- Carries the swinging head at the end of a 120 kg robot arm. 100 a year.
- Datum: the wrist centre; x right, y ahead.
- Behind: a reducer's output face at y −285, twelve M8 screws on a 120 mm circle, and a 90 mm locating ring reaching y −258.
- The head turns ±125° about x. Its body, 106 mm in radius, fits between x −98 and 97.
- Its reducer bolts on at x −98: 50 mm recess, twelve M10 threads on a 90 mm circle, an 8 mm pin hole on a 66 mm one. A steel flange, 107 mm across and 3 mm thick, spreads the screws' load on the fork, and its 50 mm spigot centres the reducer. On the right it turns on a 50 mm sleeve.
- Two cross shafts in 50 mm sleeves lie at y −200, with their bevel gears in oil within 58 mm of the middle. The shaft that drives the right one comes in along y and ends in a 28 mm bearing, whose seat has its floor at y −143.
- A 20 mm belt on each side runs dry, between 123 and 148 mm out. Its tension roller is held by an M6 screw at y −97, 25.9 mm above the middle on the left and 24 mm below it on the right.
- Payload: 1,177 N at y 215. Peak torque: 2,200 N m about y, 2,000 N m about x.

Every kilogram here loads the joints behind it, and the shape is hollow with many seats. A356, sand cast with cores, suits both, and 100 a year does not pay for a die.

The neck is a closed, cored room for the bevel gears' oil. Two cheeks run forward from it, between 100 and 150 mm out. Each has a belt pocket 38 mm deep in its outer face, which leaves a 12 mm floor toward the head. A groove round each pocket takes a seal cord under a flat cover, so belts stay dry and can be reached from outside.

On the left, a milled pad at 98 mm takes the head's reducer. Twelve M10 screws at 40 kN hold 12 × 40 × 0.15 × 0.045 = 3.2 kN m by friction, against the 2.0 asked.

Machined faces have 3 mm of stock; they and the bearing seats are milled. The boss behind the neck is therefore cast from y −288: begun at −285, the finished face, it would leave the reducer's seat no stock at all. The cheeks are broadest round the wrist axis and slimmer behind it, which saves weight. Edges that hands meet are broken by 0.5 mm.

The model, in FreeCAD:

```python
"""Wrist fork. Axis A4 turns it about y, A5 turns the head in it about x, and A6 turns the tool. The left belt drives A5, the right one A6; the hand reducer is the head's."""

import math
import FreeCAD as App
import Part
from FreeCAD import Vector

RIGHT, LEFT, FRONT, BACK, DOWN = Vector(1, 0, 0), Vector(-1, 0, 0), Vector(0, 1, 0), Vector(0, -1, 0), Vector(0, 0, -1)
SIDES = (-1, 1)
PITCH = {3: 0.5, 4: 0.7, 5: 0.8, 6: 1, 8: 1.25, 10: 1.5, 12: 1.75, 14: 1.5, 16: 2, 18: 1.5, 20: 2.5, 24: 3, 25: 1.5, 36: 4}  # ISO 261; M14 and M18 are ISO 9974 ports, M25 is an EN 60423 entry
TAP_DRILL = {3: 2.5, 4: 3.3, 5: 4.2, 6: 5, 8: 6.8, 10: 8.5, 12: 10.2, 14: 12.5, 16: 14, 18: 16.5, 20: 17.5, 24: 21, 25: 23.5, 36: 32}
CLEARANCE = {3: 3.4, 4: 4.5, 5: 5.5, 6: 6.6, 8: 9, 10: 11, 12: 13.5, 16: 17.5, 20: 22, 24: 26}  # ISO 273, medium
CORD, CORD_GROOVE = 3, 2  # square foam cord, and the depth of its groove: it is squeezed by a third


# Holes are (places, way, diameter, depth, through)
def clear(at, way, m, depth):
    return at, way, CLEARANCE[m], depth, True


def tapped(at, way, m, depth, through=False):
    return at, way, m, depth, through


def reamed(at, way, d, depth):
    return at, way, d, depth, True


def polar(r, angle, centre=(0, 0)):
    return centre[0] + r * math.cos(math.radians(angle)), centre[1] + r * math.sin(math.radians(angle))


def circle(pcd, count, centre=(0, 0), first=None):
    """A bolt circle, by default straddling the centre lines."""
    return [polar(pcd / 2, (180 / count if first is None else first) + 360 * k / count, centre) for k in range(count)]


def at_x(x, spots):
    return [Vector(x, y, z) for y, z in spots]


def at_y(y, spots):
    return [Vector(x, y, z) for x, z in spots]


A4_CARRIER_SPOTS = circle(120, 12)
HAND_CARRIER_SPOTS = circle(90, 12, first=0)
HAND_PILOT, HAND_PIN, HAND_PINS = 50, 8, circle(66, 2, first=15)  # the hand reducer's recess; its H7 pin holes and their places
STOCK = 3  # machining stock on castings
EDGE_BREAK = 0.5

H7 = 0.01
BEARINGS = {6001: (12, 28, 8), 6002: (15, 32, 9), 6004: (20, 42, 12), 6005: (25, 47, 12), 6010: (50, 80, 16), 6204: (20, 47, 14), 6302: (15, 42, 13)}  # ISO 15: bore, outside, width
FORK_BACK = -285
PILOT_BORE = BEARINGS[6001][1] + H7
NECK = -200  # where the shafts' bevel gears meet
NECK_RING = (90, FORK_BACK - 6, -258)
CARTRIDGE = (50, 58, 112)  # across, from, to its flange
CARTRIDGE_SCREWS = circle(64, 4)
ROLLER_THROW = 3
ROLLER_AT = {"A5": 25.9, "A6": 24}
FORK_GAP, FORK_SIDE, FORK_PAD = 100, 150, 98
PAD_D, NECK_BARREL = 116, 120
FORK_RADII = [(0, 64, 62, 92), (FORK_GAP, 63, 61, 85), (FORK_SIDE + STOCK, 59, 58, 68)]  # from the middle: neck, waist and hub
FORK_BOSS = [(75, FORK_BACK - STOCK), (75, -264, 20), (58, NECK)]  # as cast; its back is milled to FORK_BACK
BELT_POCKET = (45, 54)
SEAL_LINE = [r + 2.5 for r in BELT_POCKET]  # along the middle of its groove
COVER_SCREWS = [polar(r, side * a, (y, 0)) for side in SIDES for r, a, y in ((62, 35, 0), (62, 95, 0), (53, 88, NECK), (53, 148, NECK))]
# Seats are (place, way, diameter, height, lead)
FORK_SEATS = {"back": [(Vector(0, FORK_BACK, 0), BACK, 156, STOCK + 3), (Vector(0, NECK - 18, 0), BACK, 82, NECK - 18 - FORK_BACK), (Vector(0, NECK_RING[2], 0), BACK, NECK_RING[0], NECK_RING[2] - FORK_BACK, 1)],
              "left": [(Vector(-50, NECK, 0), LEFT, CARTRIDGE[0], CARTRIDGE[2] - 50, 0.5), (Vector(3 - CARTRIDGE[2], 0, 0), LEFT, 107.6, 3), (Vector(6 - FORK_PAD, 0, 0), LEFT, HAND_PILOT, 17, 0.5)],
              "right": [(Vector(50, NECK, 0), RIGHT, CARTRIDGE[0], CARTRIDGE[2] - 50, 0.5), (Vector(FORK_GAP - 8, 0, 0), RIGHT, CARTRIDGE[0], 20, 0.5)]}
PILOT_SEAT, PILOT_RELIEF = (Vector(0, NECK + 57, 0), BACK, PILOT_BORE, 14), (Vector(0, NECK + 59, 0), BACK, 24, 2)  # only the outer ring meets the floor
PILOT_BOSS = [(22, NECK + 50), (16, NECK + 66)]  # round the pilot bearing; the stop buffers on the head pass it on their way to the neck
FORK_HOLES = {"A4 gear": tapped(at_y(FORK_BACK, A4_CARRIER_SPOTS), FRONT, 8, 22),
              "A5 gear": clear(at_x(3 - CARTRIDGE[2], HAND_CARRIER_SPOTS), RIGHT, 10, CARTRIDGE[2] - 3 - FORK_PAD),
              "A5 pin": reamed(at_x(3 - CARTRIDGE[2], HAND_PINS[:1]), RIGHT, HAND_PIN, CARTRIDGE[2] - 3 - FORK_PAD),
              **{f"{axis} roller": tapped([Vector(side * CARTRIDGE[2], NECK / 2 + ROLLER_THROW, -side * ROLLER_AT[axis])], Vector(-side, 0, 0), 6, CARTRIDGE[2] - FORK_GAP, True) for axis, side in zip(ROLLER_AT, SIDES)},
              "oil": tapped([Vector(0, NECK, 65)], DOWN, 14, 19, True),
              "left cartridge": tapped([Vector(-CARTRIDGE[2], NECK + y, z) for y, z in CARTRIDGE_SCREWS], RIGHT, 4, 9),
              "right cartridge": tapped([Vector(CARTRIDGE[2], NECK + y, z) for y, z in CARTRIDGE_SCREWS], LEFT, 4, 9),
              "trunnion": tapped(at_x(CARTRIDGE[2], CARTRIDGE_SCREWS), LEFT, 4, CARTRIDGE[2] - FORK_GAP, True),
              "left cover": tapped(at_x(-FORK_SIDE, COVER_SCREWS), RIGHT, 5, 13),
              "right cover": tapped(at_x(FORK_SIDE, COVER_SCREWS), LEFT, 5, 13)}


def outline(points):
    """A face in the XZ plane through corners (u, v) or (u, v, radius)."""
    corners = [Vector(p[0], 0, p[1]) for p in points]
    ends, arcs = [], []
    for i, p in enumerate(points):
        corner = corners[i]
        if len(p) == 2:
            ends.append((corner, corner))
            arcs.append(None)
            continue
        r = p[2]
        before = (corners[i - 1] - corner).normalize()
        after = (corners[(i + 1) % len(corners)] - corner).normalize()
        half = before.getAngle(after) / 2
        start = corner + before * (r / math.tan(half))
        end = corner + after * (r / math.tan(half))
        middle = corner + (before + after).normalize() * (r / math.sin(half) - r)
        ends.append((start, end))
        arcs.append(Part.Arc(start, middle, end).toShape())
    edges = []
    for i, arc in enumerate(arcs):
        edges.append(Part.LineSegment(ends[i - 1][1], ends[i][0]).toShape())
        if arc:
            edges.append(arc)
    return Part.Face(Part.Wire(edges))


def turned(profile, at=Vector(0, 0, 0), way=FRONT):
    """Revolves a half section (radius, height) about the line from a point along a way."""
    solid = outline(profile).revolve(Vector(0, 0, 0), Vector(0, 0, 1), 360)
    return solid.transformed(App.Placement(at, App.Rotation(Vector(0, 0, 1), way)).toMatrix())


def drill(piece, *patterns):
    """Cuts hole patterns; blind holes end in the drill's point."""
    tools = []
    for at, way, d, depth, through in patterns:
        if through:
            floor = [(d / 2, depth), (0, depth)]
        else:
            core, deep = TAP_DRILL[d], depth + 3 * PITCH[d]
            floor = [(d / 2, depth), (core / 2, depth), (core / 2, deep), (0, deep + 0.3 * core)]
        tools += [turned([(0, 0), (d / 2, 0), *floor], p, way) for p in at]
    return piece.cut(tools)


def mill(piece, at, way, d, high, lead=0):
    """Cuts a round face or seat."""
    r = d / 2
    rim = [(r, high - lead), (r + lead, high)] if lead else [(r, high)]
    return piece.cut(turned([(0, 0), (r, 0), *rim, (0, high)], at, way))


def face_on(piece, x):
    """The piece's flat face at x; of several, that with the longest outline."""
    return max((face for face in piece.Faces if isinstance(face.Surface, Part.Plane) and abs(face.CenterOfMass.x - x) < 0.01), key=lambda face: face.OuterWire.Length)


def belt_shape(x, neck, hub):
    """Circles about the neck and about A5, joined by their tangents."""
    top = math.degrees(math.acos((hub - neck) / NECK))
    front = at_x(x, [polar(hub, a) for a in (-top, 0, top)])
    rear = at_x(x, [polar(neck, a, (NECK, 0)) for a in (top, 180, -top)])
    return Part.Face(Part.Wire([
        Part.Arc(*front).toShape(),
        Part.LineSegment(front[2], rear[0]).toShape(),
        Part.Arc(*rear).toShape(),
        Part.LineSegment(rear[2], front[0]).toShape(),
    ]))


def fork_groove(side):
    """The groove of the cover's seal, round a belt pocket."""
    outer, inner = [belt_shape(side * (FORK_SIDE - CORD_GROOVE), *[r + way * CORD / 2 for r in SEAL_LINE]).extrude(Vector(side * CORD_GROOVE, 0, 0)) for way in (1, -1)]
    return outer.cut(inner)


def fork_outline(x, neck, waist, hub):
    """The fork from the side: round at the neck and at A5, waisted between."""
    hub_arc = Part.Arc(*at_x(x, [polar(hub, a) for a in (-100, 0, 100)])).toShape()
    neck_arc = Part.Arc(*at_x(x, [polar(neck, a, (NECK, 0)) for a in (90, 180, 270)])).toShape()
    flanks = []
    for side in SIDES:
        spline = Part.BSplineCurve()
        spline.interpolate(Points=at_x(x, [(NECK, side * neck), (0.7 * NECK, side * waist), polar(hub, side * 100)]),
                           InitialTangent=FRONT, FinalTangent=Vector(0, *polar(1, side * 10)))
        flanks.append(spline.toShape())
    return Part.Wire([hub_arc, flanks[1], neck_arc, flanks[0]])


def fork_skin():
    rows = [(-x, *radii) for x, *radii in FORK_RADII[:0:-1]] + FORK_RADII
    gap = Part.makeBox(2 * FORK_GAP, 120 - (NECK + 25), 200, Vector(-FORK_GAP, NECK + 25, -100))
    gap = gap.cut(Part.makeCylinder(NECK_BARREL / 2, 2 * FORK_GAP, Vector(-FORK_GAP, NECK, 0), RIGHT))
    (r0, y0), (r1, y1) = PILOT_BOSS
    gap = gap.cut(Part.makeCone(r0, r1, y1 - y0, Vector(0, y0, 0), FRONT))
    gap = gap.cut(Part.makeCylinder(PAD_D / 2, FORK_GAP + STOCK - FORK_PAD, Vector(-FORK_GAP, 0, 0), RIGHT))
    skin = Part.makeLoft([fork_outline(*row) for row in rows], True, False, False, 8)
    skin = skin.fuse(turned([(0, FORK_BOSS[0][1]), *FORK_BOSS, (0, NECK)]))
    return skin.cut(gap)


def fork_room():
    room = turned([(0, -CARTRIDGE[1]), (48, -CARTRIDGE[1], 8), (48, CARTRIDGE[1], 8), (0, CARTRIDGE[1])], Vector(0, NECK, 0), RIGHT)
    return room.fuse(Part.makeCylinder(38, NECK - FORK_BACK + 40, Vector(0, FORK_BACK - 40, 0), FRONT))


fork = fork_skin().cut(fork_room())
for side in SIDES:
    fork = fork.cut(Part.makeBox(10, 100 - FORK_BACK, 200, Vector(min(side * FORK_SIDE, side * (FORK_SIDE + 10)), FORK_BACK, -100)))
    fork = fork.cut(belt_shape(side * CARTRIDGE[2], *BELT_POCKET).extrude(Vector(side * 50, 0, 0)))
    fork = fork.cut(fork_groove(side))
fork = fork.cut(Part.makeCylinder(PAD_D / 2 + 1, STOCK, Vector(-FORK_PAD, 0, 0), RIGHT))
for seat in [PILOT_SEAT, PILOT_RELIEF, *[s for seats in FORK_SEATS.values() for s in seats]]:
    fork = mill(fork, *seat)
fork = drill(fork, *FORK_HOLES.values())

# Break the edge round each milled face that a hand meets
for side in SIDES:
    fork = fork.makeChamfer(EDGE_BREAK, face_on(fork, side * FORK_SIDE).OuterWire.Edges)

result = fork
Part.show(result)
```
